Behind a window in a robot's round head shine two red dot-matrix eyes. The window needs a pane that shows their light and hides the boards.

- Datum: the head's centre, looking forward.
- The head's front shell has an inner radius of 132.5 mm. The pane goes in from behind and lies against it.
- The window, seen from the front, is a pointed oval 242 mm wide. It reaches from 4 mm below the centre to 111 mm above; its rounded tips are 27 mm above.
- The eyes' front corners are 117 mm from the centre.
- A hoop inside the shell begins 12 mm ahead of the centre; stay in front of it.
- A hand may press on the pane with 100 N; it is wiped daily.
- 200 a year.

Red clear acrylic passes the eyes' red light and darkens everything else behind it. The pane has to follow a ball, so I draw hot sheet into a hollow, ball-shaped mould and trim it. The mould holds the outside to size for the bond. The pane is 90 mm deep, and drawn that deep the sheet thins to about 0.4 of its thickness in the middle: 2 mm sheet would end under 1 mm there. I start from 5 mm sheet, which leaves the 2 mm that is drawn.

Its outer radius is 132.45 mm, which leaves 0.05 mm to the shell for the bond. Inside, it clears the eyes' corners by 13 mm as drawn, and by 10 mm even where the sheet keeps its full 5 mm. A hand that presses on it pushes against the ball's curve, which is far stiffer than a flat pane.

I do not cut the pane to the window's outline. Two straight cuts are enough, because the shell hides the rest: one upright, 42 mm ahead of the centre, and one level, 13 mm below it. That gives 9 mm of height to bond below the window and about 5 mm at its narrowest, beside the tips. The upright cut also keeps the pane 30 mm clear of the hoop.

The part in build123d (millimetres):

```python
"""Visor."""

from build123d import *

HEAD_R = 135
HEAD_WALL = 2.5
VISOR_BOTTOM = -4
VISOR_T, VISOR_LAP, VISOR_BACK = 2, 9, 42
HEAD_INNER = HEAD_R - HEAD_WALL
VISOR_R = HEAD_INNER - 0.05


def ball_half(outer, inner, side):
    """Half a hollow ball, on the -y (side -1) or +y side of its centre."""
    with BuildPart() as half:
        with BuildSketch():
            Circle(outer)
            Circle(inner, mode=Mode.SUBTRACT)
            Rectangle(outer, outer, align=(Align.MIN, Align.MIN if side > 0 else Align.MAX), mode=Mode.INTERSECT)
        revolve(axis=Axis.Y)
    return half.part


with BuildPart() as visor:
    add(ball_half(VISOR_R, VISOR_R - VISOR_T, -1))
    split(bisect_by=Plane.XZ.offset(VISOR_BACK))
    split(bisect_by=Plane.XY.offset(VISOR_BOTTOM - VISOR_LAP))

result = visor.part
```
